A servo motor reads its shaft angle from a small magnet on the shaft's rear end, and this part holds that magnet. Distances run rearward from the rear bearing's face. The shaft end is 5 mm in diameter and 3.5 mm long. The magnet is a disc 6 mm across and 2.5 mm thick, magnetised across its diameter; its outer face must stand at 7 mm, with a sensor chip about 1 mm beyond. The bearing's inner ring is 8.9 mm outside, and its outer ring and shield stand still. The part turns inside a fixed 12.4 mm bore at up to 5,000 rpm, at about 100 °C. Any wobble of the magnet shows as an angle error. Quantity: 20,000 a year.

A steel holder would draw off the magnet's field, so this one is brass, and C360 turns fast from bar. Shaft bore and magnet pocket are cut in one chucking, which keeps the magnet on the shaft's axis.

The outside is 8.4 mm, so the hub's end touches only the bearing's inner ring and clears the fixed bore by 2 mm all round. Pushed against that ring, its 7 mm length sets the magnet's distance without adjustment. The pocket is 6.04 mm across and 2.5 mm deep, so the magnet lies flush. It rests on the 0.5 mm ledge left by the 5.03 mm shaft bore. That bore is 4.5 mm deep, 1 mm more than the shaft end, so the shaft cannot lift the magnet. Both fits leave a thin film for adhesive. Chamfers of 0.3 mm ease assembly.

The model, in CadQuery:

```python
"""Encoder hub."""

import cadquery as cq

LEAD_IN = 0.3
HUB_D, HUB_BORE, HUB_L = 8.4, 5.03, 7
SENSOR_MAGNET = (6, 2.5)
MAGNET_POCKET_D = 6.04


def hub_bore():
    """Radius and length from the magnet's end to the bearing's."""
    pocket, bore, floor = MAGNET_POCKET_D / 2, HUB_BORE / 2, HUB_L - SENSOR_MAGNET[1]
    return [(pocket + LEAD_IN, HUB_L), (pocket, HUB_L - LEAD_IN), (pocket, floor), (bore, floor), (bore, LEAD_IN), (bore + LEAD_IN, 0)]


r = HUB_D / 2
hub = (
    cq.Workplane("XZ")
    .polyline([*hub_bore(), (r - LEAD_IN, 0), (r, LEAD_IN), (r, HUB_L - LEAD_IN), (r - LEAD_IN, HUB_L)])
    .close()
    .revolve(360, (0, 0, 0), (0, 1, 0))
)

result = hub
```
